Each of a robot's four wheels is driven by a toothed belt from a motor beside it. This part takes the belt's pull to the wheel.

1. Belt: HTD, 5 mm pitch, 400 mm long, 9 mm wide. The shafts are 140 mm apart, and wheel and motor turn at the same speed.
2. Datum: the wheel's flat face. The belt runs from 6.5 to 15.5 mm off it.
3. Four M4 screws come through the wheel on a 32 mm square.
4. A bearing flange, 15.6 mm in diameter, stands 1 mm proud of that face at the centre. A fixed axle of 10 mm passes through.
5. A fixed plate lies 20.5 mm off the face.
6. Torque: 2.4 N m when the motor stalls.
7. Four are needed, once.

Equal speeds fix the tooth count: (400 - 2 x 140) / 5 = 24. No stock pulley of that size bolts to a 32 mm square, and four pieces don't pay for a mould. I have it printed in PA12 powder, which forms the teeth without supports.

A disc 56 mm across and 6 mm thick lies on the wheel and doubles as the belt's inner flange. Its four 5 mm holes take threaded inserts. They sit 22.6 mm from the centre, outside the teeth, and at stall the torque puts 2.4 / (4 x 0.0226) = 27 N on each screw. The belt also pulls the pulley sideways, with 2.4 / 0.0191 = 126 N at the pitch radius of 19.1 mm, or 31 N a screw. Where the two line up, a screw carries 58 N, plus half the slack strand's tension, because that tension pulls in both strands and four screws share it.

The toothed part is 10 mm wide for the 9 mm belt. A small outer flange with a sloped inner side keeps the belt on; it ends 17.8 mm off the wheel, 2.7 mm short of the plate. The bore is 12 mm, clear of the fixed axle, and a recess 16.6 mm wide clears the bearing's flange.

The part in CadQuery (millimetres):

```python
"""Wheel pulley. z runs from the wheel's middle toward the fixed plate; the wheel's flat face is at z = 15."""

from math import pi
import cadquery as cq

GRID = 8
SQUARE_16 = [(x, y) for x in (-GRID, GRID) for y in (-GRID, GRID)]
SQUARE_32 = [(2 * x, 2 * y) for x, y in SQUARE_16]
WHEEL_HALF = 15
HTD_TEETH = 24
HTD_PITCH = 5
HTD_BELT_W = 9
HTD_FROM = 21
HTD_R = HTD_TEETH * HTD_PITCH / (2 * pi) - 0.57


def cylinders(d, z0, z1, points=((0, 0),)):
    return cq.Workplane("XY", origin=(0, 0, z0)).pushPoints(points).circle(d / 2).extrude(z1 - z0)


def turned(points):
    """Revolves a profile of (radius, z) about z."""
    return cq.Workplane("XZ").polyline(points).close().revolve(360, (0, 0, 0), (0, 1, 0))


def toothed(radius, teeth, groove, depth, z0, z1):
    """A timing pulley's section, with round-bottomed grooves."""
    grooves = (
        cq.Workplane("XY", origin=(0, 0, z0))
        .polarArray(radius, 0, 360, teeth)
        .slot2D(2 * depth, groove)
        .extrude(z1 - z0)
    )
    return cylinders(2 * radius, z0, z1).cut(grooves)


AXLE_COLLAR_D = 10
HTD_TO = HTD_FROM + HTD_BELT_W + 1


def htd_teeth():
    flange = turned(
        [(0, HTD_TO), (HTD_R, HTD_TO), (HTD_R + 1.2, HTD_TO + 1.2), (HTD_R + 1.2, HTD_TO + 1.8), (0, HTD_TO + 1.8)]
    )
    return toothed(HTD_R, HTD_TEETH, 3.1, 2.15, HTD_FROM, HTD_TO).union(flange)


result = (
    cylinders(56, WHEEL_HALF, HTD_FROM)
    .union(htd_teeth())
    .cut(cylinders(AXLE_COLLAR_D + 2, WHEEL_HALF, HTD_TO + 2))
    .cut(turned([(0, WHEEL_HALF), (8.3, WHEEL_HALF), (8.3, WHEEL_HALF + 1.2), (0, WHEEL_HALF + 9.5)]))
    .cut(cylinders(5, WHEEL_HALF, HTD_FROM, SQUARE_32))
)
```
